When a folding table is picked up by its top, its inner leg frame must not swing away. The frame's dowel slides along the underside, and this part keeps it there.

Datums are the top's hinge edge and underside. Two wooden blocks, both 26.8 mm high, stand on the underside with their centre lines at 17.5 and 327.7 mm. Each has a 2.5 mm pilot in its middle for a 3.5 mm pan-head screw. The dowel travels between them, its far side 25.5 mm from the underside, and must not rub in normal use. The folded legs reach 35 mm, and nothing should stand beyond them.

The top is solid wood, so the distance between the blocks changes by up to 2.3 mm each way over the year. A hand pulling on the legs can load mid-span with 30 N. Quantity: 2,400 a year.

There are 8.2 mm between the block tops and the limit set by the legs, and an 8 mm round wire just fits. Lying on the blocks, it clears the dowel by about 1.3 mm.

With 30 N at mid-span it sees 30 x 310 / 4 / 50 mm³ = 46 MPa and bends about 0.4 mm, which S355 steel takes without setting. A wooden strip this thin would bend far more.

The ends are pressed flat, 3.2 mm thick and 15.7 mm wide, and pierced, which needs only simple tools. The flats are level with the wire's lower side, so the rod lies straight on both blocks. The far hole is 4 mm and fixes the rod. The near hole is 8 mm, which gives its 3.5 mm screw 2.25 mm each way; the far hole's own play adds the rest. A washer covers the wide hole. Zinc plating keeps off rust.

CAD program (FreeCAD, mm):

```python
"""Guide rod. Wire with flattened ends. The near hole is wide, so that the top can swell.

The origin is midway between the screws, level with the block tops: 172.6 mm from the hinge edge and 26.8 mm from the underside.
x runs away from the hinge edge, z away from the underside.
"""

from math import asin, atan2, cos, pi, radians, sin
import FreeCAD as App
import Part
from FreeCAD import Vector

PIVOT_DOWN, CROSS = 35, 288  # hinge edge to pivot, pivot to crossing
OPEN_ANGLE = 61.5  # outer legs to the floor
LEAD = 0.5  # the folded dowel lies this much further from the hinge edge than the pivots: less than the 1.3 mm between dowel and rod, so the shut legs swing out without the dowel touching the rod
DOWEL_D = 15.9
DOWEL_BORE = 16
BLOCK_W = 16
STOP_W = 22
ANCHOR_GAP = 2  # between the folded dowel and the near block, which closes in as the top dries
ROD_D, ROD_FLAT, ROD_END, ROD_SLIP = 8, 18, 9, 4  # wire, flat's length, screw to end, more play in the near hole
PAN_SCREW_CLEAR = 4  # clearance hole for a 3.5 mm pan-head screw
INNER_CROSS = CROSS - LEAD
OUTER_SLOPE = radians(OPEN_ANGLE)
INNER_SLOPE = asin(CROSS * sin(OUTER_SLOPE) / INNER_CROSS)
DOWEL_OPEN = PIVOT_DOWN + CROSS * cos(OUTER_SLOPE) + INNER_CROSS * cos(INNER_SLOPE)
DOWEL_DOWN = PIVOT_DOWN + LEAD
ANCHOR_DOWN = DOWEL_DOWN - (DOWEL_BORE + BLOCK_W) / 2 - ANCHOR_GAP
STOP_DOWN = DOWEL_OPEN + (DOWEL_D + STOP_W) / 2
ROD_SPAN = STOP_DOWN - ANCHOR_DOWN
ROD_FLAT_T, ROD_FLAT_W = 0.4 * ROD_D, 1.96 * ROD_D
ROD_HOLES = [(-ROD_SPAN / 2, PAN_SCREW_CLEAR + ROD_SLIP), (ROD_SPAN / 2, PAN_SCREW_CLEAR)]

neck = ROD_SPAN / 2 + ROD_END - ROD_FLAT
round_end = neck - 1.2 * ROD_D


def on_wire(angle):
    """Point on the rim of the wire's round end."""
    return Vector(round_end, ROD_D / 2 * cos(angle), ROD_D / 2 * (1 + sin(angle)))


# ruled taper from the round wire to the flat: each arc runs to one side of the rectangle
corner = atan2(ROD_FLAT_T, ROD_FLAT_W)
angles = [0, corner, pi - corner, pi + corner, 2 * pi]
corners = [
    Vector(neck, y, z)
    for y, z in [
        (ROD_FLAT_W / 2, 0),
        (ROD_FLAT_W / 2, ROD_FLAT_T),
        (-ROD_FLAT_W / 2, ROD_FLAT_T),
        (-ROD_FLAT_W / 2, 0),
        (ROD_FLAT_W / 2, 0),
    ]
]
arcs = [
    Part.Arc(on_wire(a), on_wire((a + b) / 2), on_wire(b)).toShape()
    for a, b in zip(angles, angles[1:])
]
sides = [Part.LineSegment(p, q).toShape() for p, q in zip(corners, corners[1:])]
faces = [Part.makeRuledSurface(arc, side) for arc, side in zip(arcs, sides)]
faces += [Part.Face(Part.Wire(edges)) for edges in (arcs, sides)]
skin = Part.makeCompound(faces)
skin.sewShape()
taper = Part.makeSolid(skin.Shells[0])

flat = Part.makeBox(ROD_FLAT, ROD_FLAT_W, ROD_FLAT_T, Vector(neck, -ROD_FLAT_W / 2, 0))
end = taper.fuse(flat)
rod = Part.makeCylinder(
    ROD_D / 2, 2 * round_end, Vector(-round_end, 0, ROD_D / 2), Vector(1, 0, 0)
)
rod = rod.multiFuse([end, end.mirror(Vector(0, 0, 0), Vector(1, 0, 0))]).removeSplitter()
for x, d in ROD_HOLES:
    rod = rod.cut(Part.makeCylinder(d / 2, 2 * ROD_D, Vector(x, 0, -ROD_D)))

result = rod
Part.show(result)
```
